- Holds the throttle servo of a petrol-driven aircraft on the front of its firewall, and comes off together with the firewall.
- Servo: case 40 × 20 mm, four lug holes on 48 × 10 mm, lugs' undersides 10.5 mm below the top face. It lies on its side with the spindle pointing left.
- Spindle axis: 42 mm ahead of the firewall's front face. The case's middle is 10 mm further forward.
- The firewall is 6 mm thick and may be cut.
- The servo pulls a rod fore and aft, on a 22 mm arm that stands about 20 mm to the left of the lugs. At stall it gives 3 N m, so 136 N in the rod.
- Engine vibration, some warmth, fuel vapour.
- One per aircraft, 40 a year.

The rod pulls beside the mounting, so it bends whatever reaches out from the firewall: 136 N × 21 mm = 2.9 N m. A plain wall 49 mm high and 3 mm thick would see 39 MPa at its root, close to what nylon bears. A triangular gusset along the top edge, 25 mm wide at the firewall, braces it: it bears on the firewall while the servo pushes the rod, and a tab of its own holds it there while the servo pulls.

Wall, gusset and screw posts in one piece suit powder printing in PA12, which needs no tool at this volume.

The web is 96 mm long. A tab 20 mm high passes through the firewall's full 6 mm and is bonded there. The servo drops into a 40.4 × 20.4 mm window. At each end of it a post makes the wall 8 mm thick, so that self-tapping screws find enough thread in 2.3 mm holes.

Without a tab, the gusset's edge would only butt against the firewall, and lift from it when the servo pulls the rod. The wall's tab, 20 × 3 mm, would then take the 2.9 N m alone: 95 MPa, about twice what PA12 bears. Glue on the butting edges would see about 5 MPa across the firewall's plies, too much to rely on. So the gusset has a tab of its own at the outer end of that edge, 20 mm wide, 3 mm thick and 6 mm long, bonded into a second slot in the firewall. Its middle lies 16.5 mm from the wall's, so it holds 136 N × 21 / 16.5 = 173 N, with 0.7 MPa in the glue on its two faces. That slot, 20.4 mm wide and 3.4 mm high with its middle at y = -15 and z = 383.5 in the model, is asked of the firewall's designer.

The model, in CadQuery:

```python
"""Throttle web. It stands on the firewall, braced by a gusset; two posts on its right face take the servo's screws.

X points forward, y to the left and z up. The firewall's front face lies at x = -894, and the servo's lugs bear on the web at y = 3.
"""

import cadquery as cq

TAIL_X = -900
PLY = 3
FIREWALL_T = 6
TAB_W = 20
THROTTLE_WEB_Z = (336, 385)
SERVO_CASE = (40, 20, 38)
SERVO_SHAFT_AT = 10
SERVO_LUGS = 54
SERVO_HOLES = (48, 10)
ENGINE_Z = 420
THROTTLE_Z = -62
THROTTLE_SERVO_X = -852


def across(y):
    """A workplane at y, with x and z as its axes; it extrudes toward -y."""
    return cq.Workplane("XZ", origin=(0, y, 0))


x0, length, middle = TAIL_X + FIREWALL_T, 96, (THROTTLE_SERVO_X + SERVO_SHAFT_AT, ENGINE_Z + THROTTLE_Z)
web = (
    across(PLY)
    .moveTo(x0 + length / 2, sum(THROTTLE_WEB_Z) / 2)
    .rect(length, THROTTLE_WEB_Z[1] - THROTTLE_WEB_Z[0])
    .extrude(PLY)
    .moveTo(TAIL_X + FIREWALL_T / 2, sum(THROTTLE_WEB_Z) / 2)
    .rect(FIREWALL_T, TAB_W)
    .extrude(PLY)
)
posts = across(PLY).center(*middle).rect(SERVO_LUGS + 4, SERVO_CASE[1]).extrude(8).edges("|Y").fillet(2)
servo = across(PLY).center(*middle).rect(SERVO_CASE[0] + 0.4, SERVO_CASE[1] + 0.4).extrude(8)
screws = across(PLY).center(*middle).rarray(*SERVO_HOLES, 2, 2).circle(1.15).extrude(8)
web = web.union(posts).cut(servo).cut(screws)

gusset = (
    cq.Workplane("XY", origin=(0, 0, THROTTLE_WEB_Z[1]))
    .polyline([(x0, 0), (x0, -25), (x0 + length - 10, 0)])
    .close()
    .extrude(-PLY)
)
tab = (
    cq.Workplane("XY", origin=(0, 0, THROTTLE_WEB_Z[1]))
    .moveTo(TAIL_X + FIREWALL_T / 2, TAB_W / 2 - 25)  # this tab holds the gusset down when the servo pulls the rod
    .rect(FIREWALL_T, TAB_W)
    .extrude(-PLY)
)

result = web.union(gusset.union(tab))
```
